At the end of each drone arm a two-part housing carries the motor. This is its lower half; 2,000 a year. Datum: rotor axis x = 0, outboard positive; arm axis z = 0.

- Arm: 35 mm tube ending at x = -58, with a 4.4 mm locating hole underneath at x = -70.
- Upper half: 84 mm round, meets this part near z = 0. Clearance holes for M4 at x = -93 and -80, y = ±24.6; M3 threads at (26, ±18), for screws from below.
- Speed controller inside, 52 x 38 x 16 mm, centred at x = -6.5, top no higher than z = -3.5; it sheds heat.
- Spray-rod holder below, at z = -25: 38 mm flange, 8 mm pilot, three M3 screws on a 28 mm circle, one of them at x = -14, y = 0, reaching 5 mm in.
- Lamp, 26 mm wide with a 6 mm stem, at x = -55, z = -21.

The rotor's 150 N puts 12 N m on the middle of the tube's grip. Water that gets in must run out.

A thin cup, a tube saddle and screw bosses in one piece, 2,000 times a year, make a die casting. A380 also carries heat away from the controller. Cup and ears have 2.5 degrees of draft from the rim, where the die parts.

The cup is 84 mm across and 25 mm deep with 2.3 mm walls. Its floor thickens to 5.5 mm under a 38 mm pad. The pad gives the holder's screws their 5 mm of thread and seats the controller, whose top then lies at z = -3.5.

The saddle holds the tube from x = -102 to -58. That is 44 mm of grip for the 12 N m. The ears beside it are 6 mm thick and tapped M4. A cast peg, 1.5 mm high, enters the tube's hole and sets the pod upright.

Two drafted posts guide the long rim screws. A 3.4 mm hole in the floor drains the cup. After drilling and tapping, the threads and the holes for the pilot and the lamp's stem are plugged, and the part is painted.

The model, in CadQuery:

```python
"""Pod base."""

import math
import cadquery as cq


def sin(angle):
    return math.sin(math.radians(angle))


def cos(angle):
    return math.cos(math.radians(angle))


def tan(angle):
    return math.tan(math.radians(angle))


def polar(radius, angle, across=0):
    return radius * cos(angle) - across * sin(angle), radius * sin(angle) + across * cos(angle)


def circle_of(radius, count, start=0):
    return [polar(radius, start + 360 * k / count) for k in range(count)]


CLEAR = {3: 3.4, 4: 4.5, 5: 5.5, 6: 6.6}
TUBE_D = 35
POD_D = 84
POD_DEPTH = 25
POD_WALL = 2.3
POD_DRAFT = 2.5
POD_ROUND = 4
NECK_END, NECK_D, TUBE_END, CHANNEL_D = -102, 41, -58, 32
EAR_W = 29.5
EAR_BASE_T = 6
CLAMP_SCREWS = [(x, y) for x in (-93, -80) for y in (24.6, -24.6)]
PEG_X, PEG_D, PEG_H = -70, 4, 1.5
RIM_SCREWS, RIM_BOSS_D = [(26, 18), (26, -18)], 7.5
POD_PAD_D = 38
POD_PAD_Z = -19.5
LAMP_X, LAMP_Z, LAMP_D, LAMP_HOLE = -55, -21, 26, 6
DRAIN_AT = (-8, -30)
HOLDER_PILOT = 8
HOLDER_SCREWS = circle_of(14, 3, 60)


def neck_body(rows):
    """A body of revolution about the arm's axis, from rows of (diameter, x)."""
    points = [(rows[0][1], 0), *[(x, -d / 2) for d, x in rows], (rows[-1][1], 0)]
    return cq.Workplane("XZ").polyline(points).close().revolve(360, (0, 0, 0), (1, 0, 0))


def ear_block(height):
    """The plan of the clamp's ears, drawn down from the parting with draft."""
    ears = (
        cq.Workplane("XY")
        .polyline([
            (NECK_END, 3 - EAR_W), (NECK_END + 3, -EAR_W), (-15, -EAR_W),
            (-15, EAR_W), (NECK_END + 3, EAR_W), (NECK_END, EAR_W - 3),
        ])
        .close()
        .extrude(-height, taper=POD_DRAFT)
    )
    # the flare towards the pod starts inside the straight part and leaves it at TUBE_END
    start = TUBE_END - 20
    w = EAR_W - 20 * (37 - EAR_W) / (-15 - TUBE_END)
    flare = (
        cq.Workplane("XY")
        .polyline([(start, -w), (-15, -37), (-15, 37), (start, w)])
        .close()
        .extrude(-height, taper=POD_DRAFT)
    )
    return ears.union(flare)


def pod_cup(depth, inset, corner):
    """The round part of a pod's half, from the parting to depth, inset from the skin."""
    r = POD_D / 2 - inset
    return (
        cq.Workplane("XZ")
        .polyline([(0, 0), (r, 0), (r - abs(depth) * tan(POD_DRAFT), depth), (0, depth)])
        .close()
        .revolve(360, (0, 0, 0), (0, 1, 0))
        .faces("<Z")
        .edges()
        .fillet(corner)
    )


def cone(bottom_r, top_r, height, at):
    """An upright cone standing on the point at."""
    return cq.Workplane(obj=cq.Solid.makeCone(bottom_r, top_r, height, pnt=cq.Vector(*at)))


def draft_post(d, height, at):
    return cone(d / 2 + height * tan(POD_DRAFT) / 2, d / 2, height, at)


SADDLE = [(TUBE_D, NECK_END - 1), (TUBE_D, TUBE_END), (CHANNEL_D, TUBE_END + 1.5)]


def pod_base_form():
    return (
        neck_body([(NECK_D, NECK_END - 1), (NECK_D, -25)])
        .intersect(ear_block(POD_DEPTH))
        .union(ear_block(EAR_BASE_T))
        .union(pod_cup(-POD_DEPTH, 0, POD_ROUND))
        .union(cone(LAMP_D / 2 - 3, LAMP_D / 2 + 1, 10, (LAMP_X, 0, LAMP_Z)))
    )


def pod_base_casting():
    floor = -POD_DEPTH + POD_WALL
    casting = (
        pod_base_form()
        .cut(pod_cup(floor, POD_WALL, POD_ROUND - POD_WALL))
        .cut(neck_body([*SADDLE, (CHANNEL_D, -30)]))
        .union(cone(POD_PAD_D / 2 + 1, POD_PAD_D / 2, POD_PAD_Z - floor, (0, 0, floor)))
    )
    for x, y in RIM_SCREWS:
        casting = casting.union(draft_post(RIM_BOSS_D, -floor, (x, y, floor)))
    return casting.union(
        cone(PEG_D / 2 + 0.1, PEG_D / 2 - 0.2, PEG_H + 1, (PEG_X, 0, -TUBE_D / 2 - 1))
    )


POD_BASE_HOLES = {CLEAR[3]: [*RIM_SCREWS, DRAIN_AT], HOLDER_PILOT: [(0, 0)], LAMP_HOLE: [(LAMP_X, 0)]}
POD_BASE_TAPS = {4: CLAMP_SCREWS, 3: HOLDER_SCREWS}

pod = pod_base_casting()
for d, places in {**POD_BASE_HOLES, **POD_BASE_TAPS}.items():
    pod = pod.cut(
        cq.Workplane("XY").pushPoints(places).circle(d / 2).extrude(POD_DEPTH + 5, both=True)
    )

result = pod
```
